Inside a spring balancer, this rod carries the springs' pull from a piston to an eye on a robot's arm. From the eye's neck face, the eye has an M27 × 2 thread that begins 4 mm in and is 40 mm deep; the other way, the piston's front face lies 485 mm off, the piston is 40 mm thick with a 28 mm bore, and a 24 mm high M27 × 2 nut backs it. The rod slides 228 mm through a lined bush of 50 mm bore and 50 mm length and a wiper, out into dust and wash water, under a pull that swings between 18 and 38 kN with every arm movement; 2,000 are needed a year.

The pull runs through both threads, so they set the strength. An M27 × 2 thread has 496 mm² of stress area: 38,000 / 496 = 77 MPa, swinging by 20 MPa either way. 42CrMo4 carries that with a wide margin.

I start from ground bar and turn the ends down to 27 mm. That leaves a shoulder at each end, so the piston is clamped between shoulder and nut and the eye is tightened against its neck. Behind the piston's shoulder the shank is 67 mm long: 40 for the piston, 24 for the nut and 3 to spare.

The sliding part is ground to 49.92 mm, which leaves room for hard chrome under the 50 mm bush. Chrome resists the dust that the wiper misses. The ground length is 481 mm, well over the 278 mm that stroke and bush take together, so the bush never meets an edge.

The model, in CadQuery:

```python
"""Piston rod, along z, with the piston's end down. z = 0 is the eye's centre; the eye's neck face is at z = -79."""

import cadquery as cq

ROD_D = 50
ROD_THREAD = 27
ROD_GROUND = ROD_D - 0.08  # under its hard chrome; plated, the rod is the f7 that an ISO 3547 bush runs on
PISTON_FACE = -588  # the outer spring's seat on the piston, from the eye's centre; the piston's front face is PISTON_HUB
SPRINGS = 4
SPRING_STEP = 6  # each spring has its own seat, which centres it: a recess in the housing and a spigot on the piston

PISTON_T, PISTON_HUB, EYE_NECK = 16, PISTON_FACE + SPRINGS * SPRING_STEP, -79
ROD_END, ROD_TIP = PISTON_FACE - PISTON_T - 27, EYE_NECK + 36
PISTON_ROD = [
    (0, ROD_END),
    (12, ROD_END),
    (ROD_THREAD / 2, ROD_END + 1.5),
    (ROD_THREAD / 2, PISTON_HUB),
    (ROD_D / 2 - 1, PISTON_HUB),
    (ROD_GROUND / 2, PISTON_HUB + 2),
    (ROD_GROUND / 2, EYE_NECK - 2),
    (ROD_D / 2 - 1, EYE_NECK),
    (ROD_THREAD / 2, EYE_NECK),
    (ROD_THREAD / 2, ROD_TIP - 1.5),
    (12, ROD_TIP),
    (0, ROD_TIP),
]

result = cq.Workplane("XZ").polyline(PISTON_ROD).close().revolve(360, (0, 0, 0), (0, 1, 0))
```
